- Holds a mesh strainer at the cooling-water inlet of a vacuum pump. The user opens it to clean the mesh.
- Datum: the face of the pump's water port, z = 0; the axis is horizontal and z points away from the pump.
- Port: G3/8 thread, 14 mm deep, with a Ø8 way behind it. A Ø22 recess, 1.55 mm deep, holds an O-ring. The spot face round it allows Ø42.
- Strainer: a thimble 17 mm long with a 300 µm mesh of Ø14. Its open end has a rim, Ø16 and 4 mm long, and faces the pump.
- Cap: Ø41, with an M30 × 1.5 male thread 9 mm long, sealed by an O-ring of 30.5 × 2. The hose coupling is on the cap.
- Water: 2 l/min at 15 to 35 °C. Supply is up to 7 bar; a relief valve opens at 10 bar when water is shut in.
- 500 a year.

Water stands in this part for years, so it is turned from stainless 316 bar and passivated.

A G3/8 stub, 12 mm long, screws into the port until the Ø41 shoulder meets the face and squeezes the O-ring. An undercut behind the thread lets the shoulder seat.

From the other end the bore steps down. First comes a Ø35.2 recess, 1.55 mm deep, which squeezes the cap's 2 mm O-ring by 22%. Then come the M30 × 1.5 thread and a Ø28.4 chamber. At its floor a Ø15.9 seat, 3 mm deep, grips the strainer's rim, so all the water must pass the mesh. A Ø8 way leads on to the pump.

The mesh has 7.2 mm of room all round. There the water moves at 33,300 / 480 = 69 mm/s, so dirt collects outside the mesh, where the user can reach it. The strainer ends 3 mm short of the cap's thread.

Pressure is no problem: at 10 bar the thinnest wall, 2.9 mm round the cap's O-ring, carries 1 × 17.6 / 2.9 = 6.1 MPa.

A round body would give a spanner no hold: it couldn't be tightened properly in the port, and might unscrew from the pump when the user turns the cap. So a hexagon, 36 mm across flats, is milled on it from z = 10 to z = 26, and the user holds the body there while turning the cap. The thread decides which way the flats come to lie, and with only two the pump might be in the spanner's way; six offer it a hold every 60°. They leave (36 - 28.4) / 2 = 3.8 mm of wall round the chamber.

The model, in OpenSCAD:

```openscad
// Strainer body.

$fn = 96;

STRAINER_D = 41;
STRAINER_L = 38.5;
STRAINER_THREAD = 30;
STRAINER_THREAD_L = 12;
STRAINER_SEAL_D = 35.2;
STRAINER_CHAMBER = [28.4, 26];  // diameter and depth
STRAINER_SEAT = [15.9, 29];
STRAINER_HEX = 36;  // across flats
STRAINER_HEX_Z = [10, 26];  // clear of the cap's thread
RELIEF_DEEP = 1;  // undercut of a thread
RELIEF_W = 3;
G38 = 16.66;
G38_L = 12;
WATER_BORE = 8;
PORT_SEAL_DEEP = 1.55;
eps = 0.01;

// The outline of a male thread, from its chamfer to the undercut under the shoulder at z = 0.
function threaded_stub(d, long, lead = 1, deep = RELIEF_DEEP, wide = RELIEF_W) =
    let (r = d / 2)
    [[r - lead, -long], [r, lead - long], [r, -wide], [r - deep, -wide], [r - deep, 0]];

// A round cutter that goes down from z = 0.
module bore(d, depth) {
    translate([0, 0, -depth])
        cylinder(d = d, h = depth + eps);
}

r = STRAINER_D / 2;

difference() {
    rotate_extrude()
        polygon(concat(
            [[0, -G38_L]],
            threaded_stub(G38, G38_L),
            [[r - 1, 0], [r, 1], [r, STRAINER_L], [0, STRAINER_L]]
        ));

    translate([0, 0, STRAINER_L]) {
        bore(STRAINER_SEAL_D, PORT_SEAL_DEEP);
        bore(STRAINER_THREAD, STRAINER_THREAD_L);
        bore(STRAINER_CHAMBER[0], STRAINER_CHAMBER[1]);
        bore(STRAINER_SEAT[0], STRAINER_SEAT[1]);
        bore(WATER_BORE, STRAINER_L + G38_L + eps);
    }

    // Six flats, by which a spanner tightens the body and holds it against the cap.
    translate([0, 0, STRAINER_HEX_Z[0]])
        difference() {
            cylinder(d = STRAINER_D + 2, h = STRAINER_HEX_Z[1] - STRAINER_HEX_Z[0]);
            translate([0, 0, -eps])
                cylinder(d = STRAINER_HEX / cos(30), h = STRAINER_HEX_Z[1] - STRAINER_HEX_Z[0] + 2 * eps, $fn = 6);
        }
}
```
